Keep dust out of the belly of a small drone without blinding its range sensor. The sensor looks straight down by infrared light, through a well in the lower shell.

The well's upper rim is the datum. The opening there is 8 × 6 mm with 2 mm corners, and it widens downward. The rim around it is flat and 1.2 mm wide. The circuit board's underside is 2.6 mm above the rim, with the sensor hanging from it, so you may use up to 1.3 mm above the rim. Keep close to the sensor, since a distant pane reflects its own light back into it.

The part is fitted from above, before the electronics go in. It carries no load but must not fall out in a 0.5 m drop. 30,000 a year, dry use, 0 to 40 °C.

A flat pane that drops in from above and rests on the rim can't fall out downward, whatever happens to the glue. Clear polycarbonate passes infrared and won't shatter in a drop. A polished mould gives it optical faces without further work.

The flange is 10.4 × 8.4 mm, so it covers the whole 1.2 mm rim and leaves all of it for glue. At 1.1 mm thick it uses most of the height allowed, which brings its upper face close under the sensor.

Below it, a step of 7.8 × 5.8 mm enters the opening by 0.3 mm, with 0.1 mm of play all round. It centres the pane and helps to keep glue out of the view. The gate is on the flange's edge, outside the sensor's sight.

CAD program (OpenSCAD, mm):

```openscad
// Sensor window.

$fn = 96;

WALL = 1.0;
SENSOR_WINDOW = [8, 6];
SENSOR_RIM = 1.2;
WINDOW_PILOT = 0.3;

eps = 0.01;

module rounded_rectangle(size, r) {
    offset(r = r)
        square([size[0] - 2 * r, size[1] - 2 * r], center = true);
}

module sensor_window() {
    translate([0, 0, -WINDOW_PILOT])
        linear_extrude(WINDOW_PILOT + eps)
            rounded_rectangle([SENSOR_WINDOW[0] - 0.2, SENSOR_WINDOW[1] - 0.2], 1.9);
    linear_extrude(WALL + 0.1)
        rounded_rectangle([SENSOR_WINDOW[0] + 2 * SENSOR_RIM, SENSOR_WINDOW[1] + 2 * SENSOR_RIM], 2 + SENSOR_RIM);
}

sensor_window();
```
